This small round cover closes the top of a clear acrylic dome and clamps it. It is in plain sight, and people lean on it with up to 150 N.

Datum: the top of a steel shim, 12 mm outside and 6 inside, on the end of the central post. The cover must land on that shim, so that the hand's load goes into the post. One M6 button-head screw, its head 10.5 mm across, pulls it down from above.

The dome's outer skin lies 1.0 mm below the datum at the axis and falls away with a radius of 262 mm. Between skin and cover goes a silicone ring, 61 mm outside, 54 inside and 2 mm thick. It must end up squeezed to 1.6 mm, and no metal may touch the acrylic. Four a year; damp hands.

Four visible round pieces a year that must not rust: I turn them from stainless steel 303.

The height between two faces underneath matters most. At the ring's mean radius of 28.75 mm the dome has fallen by 28.75² / 524 = 1.6 mm. The ring's seat must therefore lie 1.0 + 1.6 − 1.6 = 1.0 mm below the face that meets the shim. I bore a hollow 1.8 mm deep and 24 mm wide for the shim, and a seat 0.8 mm deep for the ring, with 0.3 mm of play at its edges.

The cap is 66 mm across, so its rim hides the ring and still stands about 1 mm clear of the acrylic. The top is an arc that rises from a 1.2 mm rim to a flat of 24 mm for the screw's head, 5.2 mm high. That leaves 3.4 mm of steel under the head. The hole is 6.6 mm.

CAD program (build123d, mm):

```python
"""Cap. z = 0 is the underside of its rim; the brief's datum, the shim's top, is at z = 1.8, and up is +z.

The M6 screw draws it down solid on the shim, whose thickness is matched to the dome's measured crown and so sets the ring's squeeze.
"""

from math import sqrt
from build123d import *

CAP_D = 66
CAP_H = 5.2
CAP_RIM = 1.2
CAP_LAND_D = 24
CAP_SEAT_H, CAP_HOLLOW, CAP_HOLLOW_D, CAP_HOLE = 0.8, 1.8, 24, 6.6
WASHER_D = 61
WASHER_BORE = 54
WASHER_PLAY = 0.3
CAP_CROWN_R = sqrt((((CAP_D**2 - CAP_LAND_D**2) / 4 - (CAP_H - CAP_RIM) ** 2) / (2 * (CAP_H - CAP_RIM))) ** 2 + CAP_D**2 / 4)
CAP_UNDERSIDE = [(CAP_HOLE / 2, CAP_HOLLOW), (CAP_HOLLOW_D / 2, CAP_HOLLOW), (WASHER_BORE / 2 - WASHER_PLAY, CAP_SEAT_H), (WASHER_D / 2 + WASHER_PLAY, CAP_SEAT_H),
                 (CAP_D / 2 - CAP_RIM, 0), (CAP_D / 2, 0)]

with BuildPart() as cap:
    with BuildSketch(Plane.XZ):
        with BuildLine():
            Polyline((CAP_LAND_D / 2, CAP_H), (CAP_HOLE / 2, CAP_H), *CAP_UNDERSIDE, (CAP_D / 2, CAP_RIM))
            RadiusArc((CAP_LAND_D / 2, CAP_H), (CAP_D / 2, CAP_RIM), CAP_CROWN_R)
        make_face()
    revolve(axis=Axis.Z)

result = cap.part
```
